Three of these hold a resolver's stator in the back of a servomotor, 18,000 a year. During final test a fitter eases them, turns the stator to its electrical zero and tightens them again, so they must let go and grip at any angle.

From the shaft axis: the resolver's body is 52 in diameter, with a collar of 57 that is 2 thick. The collar lies in a recess and stands 0.15 proud of the housing's face around it. At three places that face runs out to a radius of 37.8 and has M3 threads, 6.5 deep, on a radius of 33. The only loads are vibration and the drag of the leads, in about 100 °C.

The grip has to work at any angle, so the clamp presses on the round collar and needs no hole in the resolver. It is a small S355 plate, 11 x 10 x 2.5, stamped and zinc plated.

Its nose reaches in to a radius of 26.5. That laps the collar by 2 and stays 0.5 clear of the body. Its heel ends at 37.5, on the housing's face. Because the collar stands proud, the plate rocks on its heel and always presses on the collar's outer edge.

An M3 at 0.35 N m pulls about 580 N. The heel and the collar's edge are both 4.5 from the screw, so the collar gets half of it, or 290 N per clamp. Across the 3.4 hole the plate then bends at 290 × 4.5 / 6.9 = 190 MPa, within S355's 355.

CAD program (OpenSCAD, mm):

```openscad
// Resolver clamp. Its nose, at -x, bears on the resolver's collar.
//
// The origin is on the screw's axis, at the plate's underside; the shaft axis lies 33 away, toward -x.

$fn = 96;

clearance_3 = 3.4;  // hole for an M3 screw
clamp_r = 33;
resolver_d = 52;
clamp = [11, 10, 2.5];
corner_r = 1.5;
eps = 0.01;

difference() {
    translate([resolver_d / 2 + 0.5 - clamp_r, -clamp[1] / 2, 0])
        linear_extrude(clamp[2])
            offset(r = corner_r)
                offset(delta = -corner_r)
                    square([clamp[0], clamp[1]]);
    translate([0, 0, -eps])
        cylinder(d = clearance_3, h = clamp[2] + 2 * eps);
}
```
